Guide a carbon brush to a motor's commutator and give its wire a terminal; 24,000 a year. Datum: the motor's axis, and the face of an insulating plate (z = 0) on which your part stands. x runs outward along the brush.

The commutator's surface is at x = 27.5 mm. The brush is 8 mm wide, 16 mm high and 22 mm long, with 1.3 mm chamfers on its long edges. It stands on the plate, slides freely along x and wears by 9 mm. It is changed from the outside. The plate has 3.1 mm holes at x = 39, y = ±11. A spring strip, between z = 5.2 and 11.2 mm, reaches in from y = 21 and follows the brush's outer end all the way down, pushing with 3.7 N at first and 2.7 N at the end. An M4 screw, driven from outside at y = -20, z = 8, clamps two ring lugs. They carry 13.5 A, and up to 120 A at starting. The surrounding wall is at radius 65 mm.

One folded strip can be guide, feet and terminal together. Brass, 1.5 mm thick, folds well, doesn't rust and makes a good contact face for the lugs. It is pierced, blanked and folded in one run.

The guide is a channel open toward the plate, which serves as its floor. Inside it is 8.3 mm wide and 16.3 mm high, so the brush has 0.15 mm a side to slide. The bends' inner radius is 1.5 mm, and the brush's chamfers clear them. The channel runs from x = 30 to 48 mm: 2.5 mm off the commutator, and open outward for changing brushes.

One wall has a slot 9 mm long and 7 mm high, through which the 6 mm spring follows the wear. Feet on both sides take the rivets. The longer foot turns up into a tab, 12 mm wide and 14 mm high. Its 5.4 mm hole takes a clinch nut, because 1.5 mm of brass is too thin for an M4 thread.

The part in build123d (millimetres):

```python
"""Brush holder."""

from build123d import *

BRUSH_SIZE, BRUSH_PLAY = (22, 8, 16), 0.15
HOLDER_T, HOLDER_FROM, HOLDER_TO, HOLDER_FOOT, HOLDER_SLOT = 1.5, 30, 48, 16, (9, 7)
RIVET_AT = (39, 11)
TAB_AT = -20
TAB_SIZE = (12, 14)
TERMINAL_H = 8
SPRING_SEAT = 5.2
SPRING_W = 6
NUT_SHANK = 5.4
NUT = Pos(HOLDER_TO + HOLDER_T, TAB_AT, TERMINAL_H) * Rot(0, -90, 0)  # an M4 clinch nut behind the tab

t, wide, high = HOLDER_T, BRUSH_SIZE[1] / 2 + BRUSH_PLAY, BRUSH_SIZE[2] + 2 * BRUSH_PLAY
with BuildPart() as holder:
    with BuildSketch(Plane.YZ.offset(HOLDER_FROM)):
        with BuildLine():
            middle, roof = wide + t / 2, high + t / 2
            FilletPolyline((TAB_AT - TAB_SIZE[0] / 2, t / 2), (-middle, t / 2), (-middle, roof), (middle, roof), (middle, t / 2),
                           (HOLDER_FOOT, t / 2), radius=1.5 * t)
        trace(line_width=t)
    extrude(amount=HOLDER_TO - HOLDER_FROM)
    with BuildSketch(Plane.XZ.offset(-TAB_AT)):
        with BuildLine():
            FilletPolyline((HOLDER_TO - 1, t / 2), (HOLDER_TO + 1.5 * t, t / 2), (HOLDER_TO + 1.5 * t, TAB_SIZE[1]), radius=1.5 * t)
        trace(line_width=t)
    extrude(amount=TAB_SIZE[0] / 2, both=True)
    with Locations(NUT):
        Hole(NUT_SHANK / 2, 2 * t)
    with Locations((HOLDER_TO, wide, SPRING_SEAT + SPRING_W / 2)):
        Box(2 * HOLDER_SLOT[0], 3 * t, HOLDER_SLOT[1], mode=Mode.SUBTRACT)  # the spring follows the brush down this slot
    with Locations(RIVET_AT, (RIVET_AT[0], -RIVET_AT[1])):
        Hole(1.55, 2 * t)

result = holder.part
```
